Rotor vibration blurs the picture of the cinema camera on our multirotor. Design the soft layer between the frame's top plate and the camera mount's base, 200 a year.

From the mount's centre: the base is 80 x 48 mm, flat, with a 36 x 22 mm window in the middle. Four 6 mm metal sleeves pass through at ±24 and ±10 mm, and hold the gap between frame and base at 4.7 mm when tightened. Two of the frame's screw heads, 5.7 mm across and 1.65 mm high, stand under the base's edges, 33 mm forward and 24 mm to either side. Above the base, four soft cushions already add about 65 N/mm in all.

Camera and mount weigh 1.6 kg. The rotors shake at 225 Hz in hover, and less than a tenth may reach the camera. Pull-outs press down with 45 N. The layer must stay lightly squeezed, so that the base never rattles. It works dry, from 0 to 40 °C, and the crew must be able to lay it in place in one go.

To pass under a tenth at 225 Hz, the mount must resonate below about 68 Hz. A full rubber sheet under the base would have some 3,000 mm² and, even at 1 MPa, about 600 N/mm. With the cushions that puts the resonance above 100 Hz and passes about a quarter.

So the rubber bears only on four narrow arms, 9 mm wide, each running outward from a sleeve toward a short edge of the base. Together they have 569 mm². In soft natural rubber of 30 Shore A, with an effective 1.3 MPa and 5 mm thickness, they give 148 N/mm. With the cushions that is 213 N/mm, 58 Hz and 7%, still to be tested.

The arms' sides are free to bulge, which keeps them soft. Thin webs tie them to a middle piece under the window, so it is one part to lay down. It is squeezed by 0.3 mm, and is laser-cut from sheet.

Arms of this length aimed straight at the base's corners would end at ±33 and ±18 mm. The front two would then run 1.35 mm onto the frame's screw heads, and couldn't lie flat. So the centres of all four arms' round outer ends are at ±35 and ±15 mm, which clears the heads by 1.9 mm and keeps the ends under the base.

The part in OpenSCAD (millimetres):

```openscad
// Isolation plate. Bears on four narrow arms, which are free to bulge.
//
// x points aft; the mount's centre is at x = -22, and the frame's top face at z = 0.

$fn = 96;

MOUNT_WINDOW = [36, 22];
MOUNT_X = -22;
MOUNT_SCREW = [24, 10];
ISOLATOR_FOOT = [35, 15];  // the front feet clear the frame's screw heads
ISOLATOR_T = 5;
ISOLATOR_ARM = 9;
ISOLATOR_WEB = 4;
SLEEVE = [6, 10];
SIDES = [-1, 1];

hub = [MOUNT_WINDOW[0] - 4, MOUNT_WINDOW[1] - 6];
corner = [(hub[0] - ISOLATOR_WEB) / 2, (hub[1] - ISOLATOR_WEB) / 2];
eps = 0.01;

module slot(from, to, width) {
    hull()
        for (p = [from, to])
            translate(p) circle(d = width);
}

translate([MOUNT_X, 0, 0])
difference() {
    linear_extrude(ISOLATOR_T) {
        // its middle lies free, under the base's window
        offset(r = 2) offset(delta = -2) square(hub, center = true);
        for (sy = SIDES, sx = SIDES)
            scale([sx, sy]) {
                slot(corner, MOUNT_SCREW, ISOLATOR_WEB - 0.2);
                slot(MOUNT_SCREW, ISOLATOR_FOOT, ISOLATOR_ARM);
            }
    }
    for (sx = SIDES, sy = SIDES)
        translate([sx * MOUNT_SCREW[0], sy * MOUNT_SCREW[1], -eps])
            cylinder(r = SLEEVE[0] / 2 + 0.1, h = ISOLATOR_T + 2 * eps);
}
```
